A robot arm stands on a round riser near the left end of a granite slab. This part ties the riser to the slab. Positions are x to the right and y to the rear of the arm's vertical axis.

- Slab: threaded M8 inserts at x = ±133 mm, y = -105 and 123 mm. Its edges lie 207 mm left, 194 mm in front and 406 mm behind.
- Riser: 150 mm outside, 110 mm inside, with four M8 threads on a 130 mm circle at 45°, 135°, 225° and 315°. Two 8 mm dowels stand 6 mm out of it on the same circle, at 22.5° and 247.5°.
- An earth lead with an M5 ring lug comes over the slab's rear edge and reaches 80 mm in. The riser is earthed through this part.
- Worst load: 265 N m, tilting or twisting, when the arm stops suddenly.
- The slab's top is flat, and nothing may stand between it and this part.
- 300 a year.

The riser's threads face down, so its screws come from below, and their heads have to vanish above a flat slab. That sets the thickness. In a 19 mm plate the counterbores are 9 mm deep for 8 mm heads, and 10 mm is left under each head.

Three M8 screws hold the plate to the slab; the fourth hole, rear right, is spare. When the arm tilts forward, the one rear screw takes about 265 / 0.25 = 1.06 kN, little for an M8. The dowel holes are 8.03 mm, a sliding fit, and their uneven spacing lets the riser go on one way only.

The plate runs 340 mm to the rear, 66 mm from the slab's edge, so the short earth lead reaches an M5 thread in its rear face. It stays uncoated, so that it earths the riser.

It is milled from sawn 6061 tooling plate, which already has flat faces. The rear right corner is cut off at a slant.

CAD program (CadQuery, mm):

```python
"""Base plate."""

import math
import cadquery as cq

BASE_X, BASE_Y = -403, -106
PITCH = {3: 0.5, 4: 0.7, 5: 0.8, 6: 1, 8: 1.25}  # ISO metric coarse
TAP_DRILL = {3: 2.5, 4: 3.3, 5: 4.2, 6: 5, 8: 6.8}
CLEARANCE = {3: 3.4, 4: 4.5, 5: 5.5, 6: 6.6, 8: 9}
COUNTERBORE = {3: 6.5, 4: 8, 5: 10, 6: 11, 8: 15}
LEAD_IN = 0.5
DOWEL_PLAY = 0.03
FOOT_DOWEL_D = 8
INSERT_X, INSERT_Y = (-536, -270, 270, 536), (-211, 17, 250)
PLATE_T = 19
PLATE_OUTLINE = [(-153, -127), (153, -127), (153, 255), (45, 340), (-153, 340)]  # about axis 1
PLATE_HOLES = [(x - BASE_X, y - BASE_Y) for y in INSERT_Y[:2] for x in INSERT_X[:2]]  # three are bolted, the rear right one stays empty
RISER_BOLT_R = 65
RISER_BOLTS = (45, 135, 225, 315)
RISER_DOWELS = (22.5, 247.5)
EARTH_X = -400
EARTH_THREAD = 10


def on_circle(r, angles):
    return [(r * math.cos(math.radians(a)), r * math.sin(math.radians(a))) for a in angles]


PLATE_EARTH = (EARTH_X - BASE_X, PLATE_OUTLINE[-1][1], PLATE_T / 2)  # in the rear edge

base = (
    cq.Workplane("XY")
    .polyline(PLATE_OUTLINE)
    .close()
    .extrude(PLATE_T)
    .edges("|Z")
    .fillet(2)
    .faces(">Z")
    .edges()
    .chamfer(LEAD_IN)
    .pushPoints(PLATE_HOLES + on_circle(RISER_BOLT_R, RISER_BOLTS))
    .circle(CLEARANCE[8] / 2)
    .cutBlind(PLATE_T)
    .pushPoints(on_circle(RISER_BOLT_R, RISER_BOLTS))
    .circle(COUNTERBORE[8] / 2)
    .cutBlind(9)
    .pushPoints(on_circle(RISER_BOLT_R, RISER_DOWELS))
    .circle((FOOT_DOWEL_D + DOWEL_PLAY) / 2)
    .cutBlind(PLATE_T)
)

# Blind thread, drilled three pitches deeper.
earth = cq.Workplane("XZ", origin=PLATE_EARTH)
base = base.cut(earth.circle(5 / 2).extrude(EARTH_THREAD))
base = base.cut(earth.circle(TAP_DRILL[5] / 2).extrude(EARTH_THREAD + 3 * PITCH[5]))

result = base
```
